A small angle-sensor board on the side of a therapy device needs a cover against knocks and wiping cloths. With the shaft axis as origin on the board's outer face, the board spans -21 to 21 mm across and -21 to 34 mm along, with 2 mm corners, is 1.6 mm thick and lies on a carrier of the same outline, from which an arm runs out past the edge at -21 mm across, 4.6 mm below the board's outer face. Four M3 x 16 screws at ±16 mm across, and -16 and 29 mm along, must hold cover and board to the carrier. The tallest part is a cable socket 4.8 mm high, 8 mm wide and centred 15 mm along; its plug leaves over the +21 mm edge and must come out with the cover on. Ten a year.

At ten a year a mould is out of the question, and PA12 printed from powder is tough enough for knocks.

The cover is a hood with 1.6 mm walls and 0.6 mm of room round the board. It stands 9 mm over the board, which leaves 7.4 mm inside, 2.6 mm above the socket. Its skirt reaches 3.5 mm down, past the board's edge and onto the carrier, so a cloth cannot catch the board.

Four 8.5 mm bosses come down to the board's face and clamp it, so the same screws hold both pieces. The heads sink into 6 mm counterbores 3 mm deep and end flush. Below them 6 mm of boss remains, and with the board that leaves 8.4 mm of screw for the carrier.

A mouth 11 mm wide opens the wall at the socket down to the skirt's edge, so the hood lifts off over a plugged cable, and the plug can be pulled with the hood on.

The part in build123d (millimetres):

```python
"""Sensor cover. A hood whose bosses press on the board at z = 0, with a mouth for the plug."""

from build123d import *

CLEAR = {3: 3.4, 4: 4.5, 5: 5.5}
BOARD_U = (-21, 21)
BOARD_V = (-34, 21)
BOARD_R = 2
BOARD_SCREWS = [(u, v) for v in (-29, 16) for u in (-16, 16)]
JACK_V = -15
COVER_WALL, COVER_GAP, COVER_H, COVER_SKIRT, COVER_BOSS_D, COVER_BOSS_H, COVER_SINK_D, COVER_MOUTH = 1.6, 0.6, 9, 3.5, 8.5, 6, 6, 11
UP, DOWN = (Align.CENTER, Align.CENTER, Align.MIN), (Align.CENTER, Align.CENTER, Align.MAX)
X = Vector(1, 0, 0)
Z = Vector(0, 0, 1)


def at(x, y, z, up=Z, along=None):
    """A place with its z along up and its x along along."""
    return Plane((x, y, z), x_dir=along or (Z if abs(up.X) > 0.9 else X), z_dir=up).location


def span(xs, ys, radius=0):
    """The rectangle between two x and two y."""
    with BuildSketch() as sketch:
        with Locations((sum(xs) / 2, sum(ys) / 2)):
            Rectangle(abs(xs[1] - xs[0]), abs(ys[1] - ys[0]))
        if radius:
            fillet(sketch.vertices(), radius)
    return sketch.sketch


def around(d):
    return span((BOARD_U[0] - d, BOARD_U[1] + d), (-BOARD_V[1] - d, -BOARD_V[0] + d), BOARD_R + d)

bosses = [at(u, -v, COVER_H) for u, v in BOARD_SCREWS]
with BuildPart() as cover:
    extrude(Pos(Z=-COVER_SKIRT) * around(COVER_GAP + COVER_WALL), COVER_H + COVER_SKIRT)
    fillet(cover.edges().group_by(Axis.Z)[-1], 1.5)
    extrude(Pos(Z=-COVER_SKIRT) * around(COVER_GAP), COVER_H + COVER_SKIRT - COVER_WALL, mode=Mode.SUBTRACT)
    with Locations(*bosses):
        Cylinder(COVER_BOSS_D / 2, COVER_H, align=DOWN)
        CounterBoreHole(CLEAR[3] / 2, COVER_SINK_D / 2, COVER_H - COVER_BOSS_H)
    with Locations((BOARD_U[1] + COVER_WALL, -JACK_V, -COVER_SKIRT)):
        Box(3 * COVER_WALL, COVER_MOUTH, COVER_SKIRT + COVER_BOSS_H, align=UP, mode=Mode.SUBTRACT)

result = cover.part
```
